An operator pushes a pallet into a robot cell on a hand truck, and two of these guides, one at each side, must lead it over its locating pins and then carry its side skirts. Counted from the guide's outer face and the middle of its length, the pallet's side lies 9 mm in and is 1,180 mm long, a 20 mm pin with a 10 mm spigot stands at 45 and 376 mm, and a welded end stop, 60 mm wide and 150 high, fills the corner from 593 to 599 mm on one guide and from -593 to -599 mm on the other, so that both stops stand at the pallet's far end. The pallet may arrive 20 mm off line and knocks against the guide; the floor is concrete, and a year takes 600 guides.

The guide is an angle: a flange on the floor and a wall beside the pallet. Both come from one sheet of 4.76 mm S235, laser cut and bent, which needs no tooling and survives knocks from a truck.

The wall is 160 mm high and straight over 1,210 mm, enough to back the end stop. It stands about 4 mm off the pallet. Both its ends flare outward by 30 degrees over 40 mm, which catches a pallet that comes 24 mm off line. The flares start 36 mm above the floor, where the wall is free of the flange, so they can be bent separately.

The flange is 70 mm wide. The skirts rest on it, and three 11 mm holes take floor anchors. A 10.2 mm hole sets the pin's spigot for welding.

Since both ends are flared, the same piece turned round serves the other side. The two pins then lie diagonally across the pallet.

The part in FreeCAD (millimetres):

```python
"""Pallet guide."""

import math
import FreeCAD as App
import Part
from FreeCAD import Vector

GAP = 0.2  # of the pin's hole over its spigot, on the diameter
CLEAR = {3: 3.4, 4: 4.5, 5: 5.5, 6: 6.6, 8: 9, 10: 11, 12: 13.5, 16: 18}
GUIDE_SHEET = 4.76
GUIDE_L = 1210
GUIDE_H = 160
GUIDE_FLANGE = 70
FLARE_L, FLARE_ANGLE, FLARE_LOW = 40, 30, 36  # guides and end stops bring the pallet within reach of its pins
PALLET_PIN_D = 20
PALLET_PIN_AT = (45, 376)
Y, Z = Vector(0, 1, 0), Vector(0, 0, 1)


def outline(points):
    """A face through corners."""
    return Part.Face(Part.makePolygon(points + points[:1]))


def drilled(d, depth, points):
    return [Part.makeCylinder(d / 2, depth, Vector(*p)) for p in points]


def at_angle(radius, angle):
    return Vector(radius * math.cos(angle), radius * math.sin(angle), 0)


def folded(width, start, end, thickness, height):
    """A sheet on the XY plane with a leg bent up along x = 0; the sizes are outside sizes."""
    section = outline([Vector(x, start, z) for x, z in (
        (0, 0), (width, 0), (width, thickness), (thickness, thickness), (thickness, height), (0, height))])
    sheet = section.extrude(Y * (end - start))
    middle = (start + end) / 2
    for at, radius in ((0, 2 * thickness), (thickness, thickness)):
        corner = Vector(at, middle, at)
        sheet = sheet.makeFillet(radius, [e for e in sheet.Edges if e.CenterOfMass.distanceToPoint(corner) < 0.01])
    return sheet


def flared_wall(half, flare):
    """The upright wall, with both ends bent out."""
    t = GUIDE_SHEET
    turn = math.radians(FLARE_ANGLE)
    tip = Vector(flare.x, half + flare.y, 0)
    side = [tip, Vector(0, half, 0)]
    far = [Vector(t, half + t * math.tan(turn / 2), 0), tip + at_angle(t, turn)]
    near_line = side + [Vector(p.x, -p.y, 0) for p in reversed(side)]
    far_line = [Vector(p.x, -p.y, 0) for p in reversed(far)] + far
    section = outline([p + Z * FLARE_LOW for p in near_line + far_line])
    wall = section.extrude(Z * (GUIDE_H - FLARE_LOW))
    for x, radius in ((0, t), (t, 2 * t)):
        wall = wall.makeFillet(radius, [e for e in wall.Edges
                                        if e.BoundBox.ZLength > 1 and abs(e.CenterOfMass.x - x) < 0.01])
    return wall.makeFillet(25, [e for e in wall.Edges
                                if e.CenterOfMass.z > GUIDE_H - 0.01 and abs(e.CenterOfMass.y) > half + flare.y + 0.01])


def make_pallet_guide():
    half, flare = GUIDE_L / 2, at_angle(FLARE_L, math.radians(90 + FLARE_ANGLE))
    guide = folded(GUIDE_FLANGE, 3 - half, half - 3, GUIDE_SHEET, FLARE_LOW)
    guide = guide.fuse(flared_wall(half, flare)).removeSplitter()
    anchors = drilled(CLEAR[10], GUIDE_SHEET, [(GUIDE_FLANGE - 20, y, 0) for y in (100 - half, 0, half - 100)])
    pin = drilled(PALLET_PIN_D / 2 + GAP, GUIDE_SHEET, [(*PALLET_PIN_AT, 0)])
    return guide.cut(anchors + pin)


result = make_pallet_guide()
Part.show(result)
```
